- Carries one end of a vehicle's side beam on the end face of a wheel module, and sets the beam's height.
- Datum: x from the module's face, y up from the beam's middle, depth behind the beam's outer face.
- Module: M10 threads at y = -40 and 43, at depths of 17 and 59 mm. Two 8 mm dowels stand 12 mm proud at (y, depth) = (20, 17) and (-5, 59).
- Beam: tube 120 high, 70 deep, starting at x = 40. It comes on from the outer side.
- Five M10 x 60 screws at 45 N m clamp it from inside, at x = 52 and 96 with y = ±41, and at (74, 0). They end 87 mm deep. Two 8 mm dowels at (74, ±41) reach 12 mm behind the beam.
- Worst load: 1.5 kN along the beam, with 300 N m in its upright plane.
- Behind the beam, 25 mm is free.
- 100 a year.

The beam needs three things: a base on the module, a ledge that sets its height and a cheek to be clamped to. One block of 6061-T6, 108 x 87 x 142 mm, gives all three, milled and anodised. At 100 a year no casting pattern is worth its cost.

The cheek is 17 mm thick, threaded right through, so the screws end flush with its back. At 45 N m an M10 pulls about 22.5 kN. With a friction of 0.15, the four outer screws, 46.5 mm from the middle one, hold 0.15 x 22.5 x 4 x 46.5 = 628 N m against 300.

The base is 37 mm thick and its screw heads sink 11 mm, clear of the beam's end. The ledge is 22 mm high. A relief of 10.5 mm radius dips 3.5 mm into its corner, so a stout cutter can reach 70 mm deep and the beam's edge still sits flat.

All dowel holes are reamed to 8.1 mm and slip over pins held in the neighbours.

CAD program (CadQuery, mm):

```python
"""Side bracket right."""

import math

import cadquery as cq

LEAD = 0.5  # lead-in chamfer of the dowel holes
CLEARANCE = {5: 5.5, 6: 6.6, 8: 9, 10: 11}
COUNTERBORE = {5: 9.5, 6: 11, 8: 14.5, 10: 17.5}
DOWEL_REAM, DOWEL_DRILL, DOWEL_CORE = 12.5, 14, 7.8  # reamed depth; depth and size of the drilled hole
DOWEL_SLIP = 8.1  # a pair of dowels is tight in the neighbour; the bracket slips on to it
BEAM_H = 120
SIDE_W = 70
BRACKET_L, BRACKET_W, BRACKET_BASE, BRACKET_EDGE, LEDGE, BEAM_GAP = 108, 87, 37, 1, 22, 3
RELIEF_R, RELIEF_DIP = 10.5, 3.5  # the cutter's run-out in the ledge's corner
INSERT_L = BRACKET_L - BRACKET_BASE - BEAM_GAP
JOINT_X = BRACKET_L - INSERT_L / 2
BEAM_SCREWS = [(x, y) for x in (-22, 22) for y in (-41, 41)] + [(0, 0)]
BEAM_DOWELS = [(0, -41), (0, 41)]  # they pin the insert, a block inside the beam's end, to the bracket through the tube's inner wall, and back up the screws' grip
BASE_SINK = 11
SIDE_BASE_SCREWS, SIDE_BASE_DOWELS = [(y, d) for y in (-40, 43) for d in (17, 59)], [(20, 17), (-5, 59)]


def dowel_hole(d):
    """A dowel hole as a solid, from z = 0 downward."""
    r, core = d / 2, DOWEL_CORE / 2
    return (
        cq.Workplane("XZ")
        .polyline([(0, 0), (r + LEAD, 0), (r, -LEAD), (r, -DOWEL_REAM), (core, -DOWEL_REAM), (core, -DOWEL_DRILL), (0, -DOWEL_DRILL)])
        .close()
        .revolve(360, (0, 0), (0, 1))
        .val()
    )


def holes(hole, plane, spots):
    return plane.pushPoints(spots).eachpoint(lambda place: hole.moved(place), True)


floor = -BEAM_H / 2
relief_x, relief_y = BRACKET_BASE + RELIEF_R, floor + RELIEF_R - RELIEF_DIP
relief_end = relief_x + math.sqrt(RELIEF_R**2 - (RELIEF_R - RELIEF_DIP) ** 2)

in_cheek = cq.Workplane("XY", origin=(JOINT_X, 0, -SIDE_W))
in_base = cq.Workplane("YZ", origin=(BRACKET_BASE, 0, 0))  # faces along the beam
on_module = cq.Workplane(cq.Plane(origin=(0, 0, 0), xDir=(0, 1, 0), normal=(-1, 0, 0)))  # faces the module

body = (
    cq.Workplane("XY")
    .moveTo(0, floor - LEDGE)
    .rect(BRACKET_L, BEAM_H + LEDGE, centered=False)
    .extrude(-BRACKET_W)
    .moveTo(BRACKET_BASE, relief_y)
    .threePointArc((relief_x, relief_y - RELIEF_R), (relief_end, floor))
    .lineTo(BRACKET_L, floor)
    .lineTo(BRACKET_L, BEAM_H / 2)
    .lineTo(BRACKET_BASE, BEAM_H / 2)
    .close()
    .cutBlind(-SIDE_W)
    .faces(">Z")
    .edges()
    .chamfer(BRACKET_EDGE)  # also leads the beam on to the ledge
)
body = body.copyWorkplane(in_cheek).pushPoints(BEAM_SCREWS).hole(10)
body = (
    body.copyWorkplane(in_base)
    .pushPoints([(y, -depth) for y, depth in SIDE_BASE_SCREWS])
    .cboreHole(CLEARANCE[10], COUNTERBORE[10], BASE_SINK)
)

dowel = dowel_hole(DOWEL_SLIP)
result = body.cut(holes(dowel, on_module, SIDE_BASE_DOWELS)).cut(holes(dowel, in_cheek, BEAM_DOWELS))
```
